Design the housing that holds a suction fan's motor over its impeller. Datum: fan axis, z upward.

- Below: four boss tops at z 36.9 for 2.9 mm screws, on radius 47 at 20° and every 90°; a centring spigot 78.8 across, up to z 38.9; a foam ring gasket, radius 39.6 to 43.5, pressing up on the foot.
- Inside: an impeller 74 across, up to z 47.5, its hub 8 across up to z 49.5, turning at 22,000 rpm.
- Above: the motor's face at z 55, shaft down. Can 35.8 x 50 mm, 158 g; boss 13 x 4.5 mm; two M3 threads, 3 mm deep, at x ±12.5. Its leads go off toward +y.

The motor takes 53 W and gives 39 W. The impeller's air must leave upward along the can and cool it. The housing must be flame-retardant. 50,000 a year.

About 14 W of heat stays in the motor, and its weight hangs on two screws, so I choose flame-retardant glass-filled nylon, injection moulded and parted at the foot.

The cup is 2 mm thick, with a bore near 79 mm that fits the spigot and leaves 2.3 mm or more round the impeller. Air thrown outward has to come back to the middle. Eight vanes under the roof, 1.1 mm above the impeller's back, take out its swirl on the way. It leaves through four openings between radius 18.6 and 22.8, just outside the can, and a collar up to z 66 keeps it along the metal.

The roof is 2.2 mm thick under the M3 screws. A 5 mm screw then enters the motor by 2.8 mm and can't bottom in the 3 mm thread. A notch in the collar at +y lets the leads out. The foot has four ears for the screws, and a plain flange over the gasket.

The part in CadQuery (millimetres):

```python
"""Fan housing."""

import math
import cadquery as cq

WALL = 2
DRAFT = 1
RIB = 1.4
RIB_DRAFT = 0.6
CORNER_R = WALL / 2
ROOT_R = WALL / 4


def slope(angle):
    return math.tan(math.radians(angle))


CLEAR_D = 3.3
BOSS_D = 6
EAR_D = 8
FAN_MOTOR = dict(boss=13, screws=12.5, thread=3)
FAN_R, FAN_FOOT_R, FAN_FOOT_Z, FAN_TOP, FAN_SHOULDER = 39.6, 43.5, 36.9, 55, 7
FAN_COLLAR_R, FAN_COLLAR_Z, FAN_VENT_R, FAN_SPOKE_W = 23.4, 66, 18.6, 6
FAN_SCREW_R = 47
FAN_SCREW_ANGLE = 20
FAN_MOTOR_SEAT = 2.2
FAN_NOTCH_W, FAN_NOTCH_Z = 7, 56.5
VANES, VANE_R, VANE_Z = 8, FAN_COLLAR_R + ROOT_R, 48.6
BLADE_T = 1.2


def turned(*points):
    """A solid of revolution about z from (r, z) corners."""
    return cq.Workplane("XZ").polyline(points).close().revolve(360, (0, 0, 0), (0, 1, 0))


def hoop(inner, outer, root, tip, draft=DRAFT):
    """A round wall along z with these radii at its tip."""
    grow = abs(tip - root) * slope(draft)
    return turned((inner - grow, root), (outer + grow, root), (outer, tip), (inner, tip))


def blade(length, width, root, tip, draft=RIB_DRAFT):
    """A rib or a core blade along z with these sizes at its tip."""
    grow = 2 * abs(tip - root) * slope(draft)
    return (
        cq.Workplane("XY", origin=(0, 0, root))
        .rect(length + grow, width + grow)
        .workplane(offset=tip - root)
        .rect(length, width)
        .loft(ruled=True)
    )


def inside_corner(edge):
    """Whether an edge is a sharp inside corner at an ear, a vane or the collar."""
    at = edge.Center()
    r = math.hypot(at.x, at.y)
    ceiling = FAN_TOP - WALL
    if at.z < FAN_FOOT_Z + WALL:  # ears
        return abs(r - FAN_FOOT_R) < 0.01 and abs(at.y) > 0.1
    if abs(at.z - ceiling) < 0.01:  # vanes along the ceiling
        return r < 31
    if abs(at.z - FAN_TOP) < 0.01:  # collar
        return edge.Length() < 2 * math.pi * 30
    return VANE_Z - 0.1 < at.z < ceiling - 1 and r > 35  # vanes along the shoulder


def fan_cup(grow):
    """The room round the impeller, or the skin that lies grow outside it."""
    top = FAN_TOP - WALL + grow
    r = FAN_R + grow - 0.3
    return (
        turned((0, FAN_FOOT_Z), (r + (top - FAN_FOOT_Z) * slope(DRAFT), FAN_FOOT_Z), (r, top), (0, top))
        .faces(">Z")
        .edges("%CIRCLE")
        .fillet(FAN_SHOULDER - WALL + grow)
    )


# they take the swirl out of the air on its way in to the vents
vane = blade(FAN_R + 1 - VANE_R, BLADE_T, FAN_TOP, VANE_Z).val()
vanes = fan_cup(WALL / 2).intersect(
    cq.Workplane("XY")
    .polarArray((VANE_R + FAN_R + 1) / 2, 0, 360, VANES)
    .eachpoint(lambda loc: vane.moved(loc))
)

housing = (
    cq.Workplane("XY", origin=(0, 0, FAN_FOOT_Z))
    .circle(FAN_FOOT_R)
    .extrude(WALL)
    .polarArray(FAN_SCREW_R - EAR_D / 2, FAN_SCREW_ANGLE, 360, 4)
    .slot2D(2 * EAR_D, EAR_D)
    .extrude(WALL)
    .polarArray(FAN_SCREW_R, FAN_SCREW_ANGLE, 360, 4)
    .circle(CLEAR_D / 2)
    .cutBlind(WALL)
    .union(fan_cup(WALL))
    .cut(fan_cup(0))
)
housing = (
    housing.edges()
    .filter(lambda e: abs(e.Center().z - FAN_FOOT_Z - WALL) < 0.01 and e.Length() > 200)
    .fillet(CORNER_R)
)
housing = (
    housing.union(vanes)
    .union(hoop(FAN_COLLAR_R + 0.2, FAN_COLLAR_R + 0.2 + RIB, FAN_TOP, FAN_COLLAR_Z))
    .edges()
    .filter(inside_corner)
    .fillet(ROOT_R)
)

bosses = (
    cq.Workplane("XY", origin=(0, 0, FAN_TOP - FAN_MOTOR_SEAT))
    .rarray(2 * FAN_MOTOR["screws"], 1, 2, 1)
    .circle((BOSS_D + 1) / 2)
    .extrude(FAN_MOTOR_SEAT - WALL)
)
housing = housing.union(bosses)

# way for the motor's leads
notch = (
    blade(FAN_NOTCH_W, 6, FAN_COLLAR_Z, FAN_NOTCH_Z, 3)
    .faces("<Z")
    .edges()
    .fillet(CORNER_R)
    .translate((0, FAN_COLLAR_R, 0))
)
housing = housing.cut(notch)

# a ring of openings between straight spokes
seat = cq.Workplane("XY", origin=(0, 0, FAN_TOP - FAN_MOTOR_SEAT))
vents = (
    seat.circle(FAN_COLLAR_R - 0.6)
    .circle(FAN_VENT_R)
    .extrude(FAN_MOTOR_SEAT)
    .cut(seat.rect(2 * FAN_COLLAR_R, FAN_SPOKE_W).extrude(FAN_MOTOR_SEAT))
    .cut(seat.rect(FAN_SPOKE_W, 2 * FAN_COLLAR_R).extrude(FAN_MOTOR_SEAT))
    .edges("|Z")
    .fillet(CORNER_R)
)
motor_boss = seat.circle(FAN_MOTOR["boss"] / 2 + 0.1).extrude(FAN_MOTOR_SEAT)
screws = (
    seat.rarray(2 * FAN_MOTOR["screws"], 1, 2, 1)
    .circle(FAN_MOTOR["thread"] / 2 + 0.2)
    .extrude(FAN_MOTOR_SEAT)
)
housing = housing.cut(vents).cut(motor_boss).cut(screws)

result = housing
```
